A crosspiece between the two side walls of a robot's cabin, carrying a light bar in front and a small camera behind. Origin on the cabin's middle plane at the light's centre height; y from the robot's axis, front -y; mm.

- Walls: inner faces at x = ±163, front edges at y -138. Each has two 4.5 holes at y -130, 6 above and below centre; their screws come from outside.
- Light bar: bears on a plane at y -150, with bosses for 2.9 tapping screws at x ±144, driven from behind.
- Camera: on the rear side at x 0, M3 threads at x ±14, lens barrel 8 across pointing forward.
- The light's plug comes through at x -35.
- Drawers run above and below: stay within 18 of centre height.
- Load: under 0.3 kg in all.
- Quantity: 2,000 a year.

With so little to carry, the rail only has to place two units accurately and stay clear of the drawers. One strip of 1.9 mm galvanised sheet, laser-cut and bent twice, does that without further coating.

It is a flat channel, 26 mm high. Its face lies at y -150, and its ends turn back to y -122 along the walls' inner faces, 326 mm apart over the outsides. The ends overlap the walls' front edges far enough for the screws at y -130.

These screws come from outside, where no hand can hold a nut behind, and the sheet is too thin to tap. So each end has two 5.4 mm holes for M4 clinch nuts. The face has 3.8 mm holes for the light bar, 3.4 mm holes for the camera, and two 15 mm holes: one for the lens, one for the plug.

The part in CadQuery (millimetres):

```python
"""Light rail. Here z counts from the floor: the light's centre height is STRIP_Z, not 0."""

import cadquery as cq

THIN = 1.9
BEND_RADIUS = THIN  # inside
CLEAR = {3: 3.4, 2.9: 3.8}  # clearance holes by thread
CLINCH = {4: (5.4, 7.9, 2)}  # self-clinching nuts by thread: hole, body, height
STRIP_Z = 637
WALL_X = 163
RAIL_Y = -150
LIGHT_PLUG_X = -35
DEPTH = 28
HEIGHT = 26

RAIL_SCREWS = [(-130, 6), (-130, -6)]  # y, z from STRIP_Z; the same on both sides
LIGHT_BAR_SCREWS = [(144, 0), (-144, 0)]
READER_SCREWS = [(14, 0), (-14, 0)]

inside = (
    cq.Workplane("XY", origin=(0, RAIL_Y + THIN, STRIP_Z))
    .box(2 * (WALL_X - THIN), DEPTH, HEIGHT + 2, centered=(True, False, True))
    .edges("|Z and <Y")
    .fillet(BEND_RADIUS)
)

# Holes for clinch nuts: the sheet is too thin to tap.
nut_holes = (
    cq.Workplane("YZ", origin=(0, 0, STRIP_Z))
    .pushPoints(RAIL_SCREWS)
    .circle(CLINCH[4][0] / 2)
    .extrude(WALL_X + 1, both=True)
)

rail = (
    cq.Workplane("XY", origin=(0, RAIL_Y, STRIP_Z))
    .box(2 * WALL_X, DEPTH, HEIGHT, centered=(True, False, True))
    .edges("|Z and <Y")
    .fillet(BEND_RADIUS + THIN)
    .cut(inside)
    .cut(nut_holes)
)

rail = (
    rail.copyWorkplane(cq.Workplane("XZ", origin=(0, RAIL_Y, STRIP_Z)))
    .pushPoints(LIGHT_BAR_SCREWS)
    .hole(CLEAR[2.9], 12)
    .pushPoints(READER_SCREWS)
    .hole(CLEAR[3], 12)
    .pushPoints([(0, 0), (LIGHT_PLUG_X, 0)])
    .hole(15, 12)
)

result = rail
```
